The rotor core of an eight-pole servo motor is a 51 mm pile of sheets under two rows of surface magnets. The rear row must sit 7.5 degrees round from the front row, preferably without a second kind of sheet.

- Shaft seat 16.02 mm, knurled to about 16.2 mm over its crests; one keyway 3 mm wide, its floor 6.8 mm from the axis.
- Magnets: inner radius 13.4 mm, each spanning 40.5 degrees, eight to a row, bonded on. They need evenly spaced places.
- 4.74 N m peak, 6000 rpm.
- Made 510,000 times a year.

The sheet is stamped from 0.5 mm M400-50A, which suits both the number and the field ripple from the stator's teeth.

The offset between rows comes from a tab in the bore. It sits 3.75 degrees off the middle of a magnet, so turning a sheet over moves its poles by 7.5 degrees. Half the pile goes on one way and half the other, from one die.

The tab is 2.9 mm wide and 1 mm high, with 0.1 mm of side play and 0.2 mm above the keyway floor. It only sets the angle; the 16 mm bore grips the knurl and carries the torque.

Outside, the 26.8 mm circle matches the magnets' backs. Neighbouring magnets leave about 1.05 mm between them, and ribs 0.8 mm wide and 0.6 mm high stand there to space them during bonding.

The part in build123d (millimetres):

```python
"""Rotor lamination."""

from build123d import *

SHEET_T = 0.5
POLES = 8
SKEW = 7.5
CORE_BORE, CORE_D, CORE_RIB_W, CORE_RIB_H = 16, 26.8, 0.8, 0.6
CORE_TAB = (2.9, 1)

with BuildPart() as lamination:
    with BuildSketch():
        Circle(CORE_D / 2)
        with PolarLocations(CORE_D / 2, POLES, 180 / POLES):
            RectangleRounded(2 * CORE_RIB_H, CORE_RIB_W, 0.25)
        Circle(CORE_BORE / 2, mode=Mode.SUBTRACT)
        # The tab keys it to the shaft half the skew off a pole, so the rear half of the core is the same sheet turned over
        with PolarLocations(CORE_BORE / 2, 1, SKEW / 2):
            RectangleRounded(2 * CORE_TAB[1], CORE_TAB[0], SHEET_T / 2)
    extrude(amount=SHEET_T)

result = lamination.part
```
